Design the carriage for all four slides of a hot wire foam cutter, 240 a year. On a base slide it lies flat and carries an upright column; on a column it stands upright and carries the wire's anchor.

Datum: the centre of its outer face, x across, y along the travel.
- Two 14 mm guide rods along y at x = ±35, 22 mm below the face. They run in four bushes with 18 mm bodies.
- A lead nut midway between the rods: 12 mm pilot, two M4 screws 28 mm apart.
- Two column rods, 14 mm, at x = -15 and y = ±35. They step to 8 mm spigots 41 mm below the face, with M5 screws from below.
- At x = -15, y = 0: a 12 mm seat for the column screw's end bush, or for the anchor's insulators.

Nothing, screw heads included, may hang more than 26 mm below the guide rods' axis. The wire pulls sideways with up to 29 N, 300 mm above that axis; a stalled drive pushes with 400 N. A motor cable has to be tied to one side.

The column needs two supports, one above the other, and the bushes need two walls across the travel. A lipped channel folded from 2 mm S355 has all four: the web and lips hold the column rods, the two flanges hold bushes and nut.

It is 100 mm wide, 102 over the flanges and 43 deep. The lips end 21 mm below the guide axis, which leaves 5 mm for low screw heads and washers. Each lip is 24 mm long, enough to surround the 8 mm spigot hole.

After folding, all seats are reamed in one jig, the lip holes in line with the 14.05 mm holes in the web. That stands the column square without any adjustment. Both flanges get the same holes, so the screw passes through and either end can take the nut.

Six 5.5 mm holes run down the sides of the web; a cable tie goes through one of them. Laser and folding suit 240 a year, and powder coat finishes it. The reamed seats are plugged for that: a coat of 0.06 mm would take 0.12 mm off each bore, and the 14 mm rods would no longer enter.

CAD program (build123d, mm):

```python
"""Carriage. A lipped channel, web at z = 0. Flat, it carries the column rods on its lips; upright, the anchor in its middle hole."""

from build123d import *

COLUMN_OFFSET = 15  # outboard, so that the column rods pass between the base screw and the outer base rod
SHEET = 2
BEND_R = 2
WIDTH = 100
FOOT_R = 6
CARRIAGE_LENGTH = 102
CARRIAGE_DEPTH = 43
CARRIAGE_WEB = 22  # from the axis to the outside of the web
LIP = 24
NUT_SEAT = 12  # reamed in one jig with the bush seats
M4_CLEAR = 4.5
M5_CLEAR = 5.5
ROD_D = 14
ROD_PITCH = 70
ROD_SEAT = ROD_D + 0.05  # reamed in the web, for the column rods
SPIGOT_SEAT = 8
BUSH_SEAT = 18
END_SEAT = 12
NUT_HOLES = 28
SIDES = (-1, 1)


def folded(outside):
    """The section of a sheet that is folded along these outside corners, with the metal on the right hand."""
    points = [Vector(*p) for p in outside]
    ways = [(b - a).normalized() for a, b in zip(points, points[1:])]
    rights = [Vector(w.Y, -w.X) * SHEET for w in ways]
    inside = [points[0] + rights[0], *(p + a + b for p, a, b in zip(points[1:], rights, rights[1:])), points[-1] + rights[-1]]
    with BuildSketch(mode=Mode.PRIVATE) as section:
        with BuildLine():
            Polyline(*points, *inside[::-1], close=True)
        make_face()
        for k, (a, b) in enumerate(zip(ways, ways[1:]), 1):
            outer, inner = (points[k], inside[k]) if a.cross(b).Z < 0 else (inside[k], points[k])
            fillet(section.vertices().sort_by_distance(outer)[0], BEND_R + SHEET)
            fillet(section.vertices().sort_by_distance(inner)[0], BEND_R)
    return section.sketch


def wall(y):
    """A plane square to the rods; its x is the piece's x, its y the piece's z."""
    return Plane.XZ.offset(-y)


WEB_HOLES = [(-COLUMN_OFFSET, 0, END_SEAT), *[(-COLUMN_OFFSET, s * ROD_PITCH / 2, ROD_SEAT) for s in SIDES],
             *[(s * ROD_PITCH / 2, k * ROD_PITCH / 2, M5_CLEAR) for s in SIDES for k in (-1, 0, 1)]]
LIP_HOLES = [(-COLUMN_OFFSET, s * ROD_PITCH / 2, SPIGOT_SEAT) for s in SIDES]
FLANGE_HOLES = [(0, NUT_SEAT), *[(s * NUT_HOLES / 2, M4_CLEAR) for s in SIDES], *[(s * ROD_PITCH / 2, BUSH_SEAT) for s in SIDES]]

half = CARRIAGE_LENGTH / 2
section = folded([(LIP - half, -CARRIAGE_DEPTH), (-half, -CARRIAGE_DEPTH), (-half, 0), (half, 0), (half, -CARRIAGE_DEPTH), (half - LIP, -CARRIAGE_DEPTH)])
with BuildPart() as carriage:
    extrude(Plane.YZ * section, WIDTH / 2, both=True)
    fillet([e for e in carriage.edges().filter_by(Axis.Z) if abs(e.center().Y) < half - LIP + 1], FOOT_R)
    for z, holes in ((-SHEET, WEB_HOLES), (-CARRIAGE_DEPTH, LIP_HOLES)):
        with BuildSketch(Plane.XY.offset(z)):
            for x, y, d in holes:
                with Locations((x, y)):
                    Circle(d / 2)
        extrude(amount=SHEET, mode=Mode.SUBTRACT)
    with BuildSketch(wall(0)):
        for x, d in FLANGE_HOLES:
            with Locations((x, -CARRIAGE_WEB)):
                Circle(d / 2)
    extrude(amount=half, both=True, mode=Mode.SUBTRACT)

result = carriage.part
```
